Inside an insulated wall box, one carrier holds a fuse switch and a terminal block so that both can be assembled outside and lowered in together. From its centre, the switch needs four M4 threads at x = -51 and 15, y = ±12.5 mm, the terminal block takes two 4.2 mm screws from behind at x = 61, y = ±54 mm, and four holders grip the upper and lower edges, their 4.2 mm screws passing at x = ±50, y = ±125 mm. The room is 176 x 276 mm with corners cut by 18 mm at 45 degrees, a hand may pull the switch outward with 200 N at y = 84 mm, the carrier is neither earthed nor within reach with the cover on, and the yearly number is 20,000.

The pull decides the sheet. The upper holders carry 200 x 209 / 250 = 167 N, which bends the plate most at the upper switch screws: 167 N x 112.5 mm / 101 mm³ = 186 MPa in 2 mm steel. In 1.5 mm it would be about 330 MPa, and soft strip would stay bent. Galvanised strip needs no later coating, and a die stamps the plate at this volume.

Two millimetres is short for an M4 thread. Collars drawn 1.6 mm to the back make it 3.6 mm, about five turns, and leave the front flat for the switch.

The plate is 160 x 260 mm. With square corners it would foul the room's diagonal walls by about 1.3 mm; 6 mm chamfers leave 2.9 mm.

Slots 4.6 mm wide, open at the edge, pass the holder screws, and two 4.5 mm holes take the terminal block's screws. The long edges have four notches, 7 mm wide and 8 mm deep.

The part in OpenSCAD (millimetres):

```openscad
// Mounting plate.

$fn = 96;

EPS = 0.01;
FIX_HOLE = 4.5;  // clearance for the terminal block's 4.2 mm screws
GRID = 25;
PLATE_W = 160;
PLATE_L = 260;
PLATE_T = 2;
PLATE_CHAMFER = 6;
NOTCH_Y = 75;
NOTCH_W = 7;
NOTCH_DEEP = 8;
PLATE_COLLAR = 1.6;
HOLDER_X = 2 * GRID;
HOLDER_Y = 5 * GRID;
HOLDER_HOLE = 4.6;
SWITCH_X = -18;
POLE = 33;
FIXINGS = [for (x = [-POLE, POLE], y = [-12.5, 12.5]) [x, y]];  // NH00 base: fixing holes 25 apart
BAR_X = 61;
FOOT_Y = 54;

PLATE_TAPS = [for (p = FIXINGS) [SWITCH_X + p[0], p[1]]];
FEET = [for (s = [-1, 1]) [BAR_X, s * FOOT_Y]];

// Slot along x, with its round ends centred "centres" apart.
module slot(centres, width) {
    hull()
        for (s = [-1, 1])
            translate([s * centres / 2, 0]) circle(d = width);
}

// Round bosses of diameter d between two heights.
module boss(d, start, end, at = [[0, 0]]) {
    for (p = at)
        translate([p[0], p[1], min(start, end)])
            cylinder(d = d, h = abs(end - start));
}

module outline() {
    difference() {
        hull() {
            square([PLATE_W - 2 * PLATE_CHAMFER, PLATE_L], center = true);
            square([PLATE_W, PLATE_L - 2 * PLATE_CHAMFER], center = true);
        }
        for (x = [-1, 1], y = [-1, 1]) {
            translate([x * PLATE_W / 2, y * NOTCH_Y])
                slot(2 * NOTCH_DEEP - NOTCH_W, NOTCH_W);
            translate([x * HOLDER_X, y * PLATE_L / 2])
                rotate(90) slot(PLATE_L - 2 * HOLDER_Y, HOLDER_HOLE);
        }
    }
}

module plate() {
    difference() {
        union() {
            linear_extrude(PLATE_T) outline();
            boss(4 + PLATE_T, PLATE_T / 2, -PLATE_COLLAR, PLATE_TAPS);
        }
        boss(4, PLATE_T + EPS, -PLATE_COLLAR - EPS, PLATE_TAPS);  // M4
        boss(FIX_HOLE, -EPS, PLATE_T + EPS, FEET);
    }
}

plate();
```
